Each piston of a small air actuator needs a bearing between its aluminium head and the cylinder, so that metal never slides on metal.

- Cylinder: 83 mm bore, hard-anodised aluminium, greased for life.
- Piston: 82.4 mm across, with a groove 79.8 mm at its root and 4.2 mm wide.
- It must go on by hand over the solid piston head.
- Side load: up to 1.1 kN, because the piston is driven off its centre.
- Motion: 25.9 mm each way, for a million cycles, at 0 to 60 °C.
- Air sealing is done by a separate ring.
- 6,000 a year.

Acetal slides well on a greased anodised bore and is stiff enough for the load: 1,100 N / (82.8 x 4 mm) = 3.3 MPa. It is injection moulded to size, since nothing needs machining.

The band is 1.5 mm thick. On the groove's root that makes it 82.8 mm across: 0.1 mm clear of the cylinder all round and 0.2 mm proud of the piston, so the band touches first. It is 4 mm wide, with 0.2 mm of play in the groove.

A 1.5 mm split lets it spring open over the 82.4 mm head and close into the groove. The split also leaves room for the plastic to grow with heat. It would leak, but sealing is not this part's job.

CAD program (CadQuery, mm):

```python
"""Piston band. A split bearing band that springs into its groove."""

import cadquery as cq

PISTON_GROOVES = [(77.2, 1.8, 4.7), (79.8, 7.8, 4.2)]  # O-ring, band
BAND_T = 1.5


def ring(bore, outside, length):
    return (
        cq.Workplane("XY")
        .circle(outside / 2)
        .extrude(length)
        .faces(">Z")
        .workplane()
        .hole(bore)
    )


groove = PISTON_GROOVES[1]

root, _, width = groove
result = ring(root, root + 2 * BAND_T, width - 0.2).cut(
    cq.Workplane("XY").box(root, 1.5, 2 * width, centered=(False, True, True))
)
```
